Slag carts are pulled out from under a machine by a hinged tube handle. Each handle swings between two lugs on the cart's front wall; design the lug.

The datum is the wall's outer face, with heights from the floor. The wall is 3 mm steel from 70 to 170, and a lip sticks out 30 mm at the top with its underside at 167. The pivot is 28 mm in front of the wall at a height of 120. The handle's legs are 20 mm tube and run 15 mm past the pivot towards the wall. They swing from 24° below level to 75° above.

An M8 bolt clamps each leg against its lug with 3 kN, so that friction holds the handle where it is left. A full cart takes up to 500 N to start, shared by two lugs. 900 a year.

The lug is a small flat tongue, so it is laser-cut from 6 mm S235 and welded upright to the wall. It is 42 mm long and 36 mm high, which keeps it from 102 to 138, well under the lip.

The hole sits 28 mm from the wall. The end of the leg sweeps a radius of about 18 mm, so it turns freely. In front of the hole centre 14 mm remains, and the two outer corners are rounded at 12 mm, since shins pass here.

The hole is 8.3 mm for the M8 bolt, close enough that the handle does not rattle. The flat side gives the clamped leg a firm face to rub on.

The pull is 250 N a lug, under 2 MPa beside the hole. The same force upwards gives 250 x 28 / 1296 = 5.4 MPa at the weld.

CAD program (CadQuery, mm):

```python
"""Handle lug. The origin is the pivot, at mid-thickness: the wall's outer face lies at y = 28, the floor at z = -120."""

import cadquery as cq

HANDLE_PIVOT = (-28, 120)
HANDLE_LUG = (42, 36, 6)
HANDLE_HOLE = 8.3

length, height, thickness = HANDLE_LUG
lug = (
    cq.Workplane("YZ")
    .center(-HANDLE_PIVOT[0] - length / 2, 0)
    .box(length, height, thickness)
    .edges("|X and <Y")
    .fillet(12)
)
hole = cq.Workplane("YZ").circle(HANDLE_HOLE / 2).extrude(thickness, both=True)

result = lug.cut(hole)
```
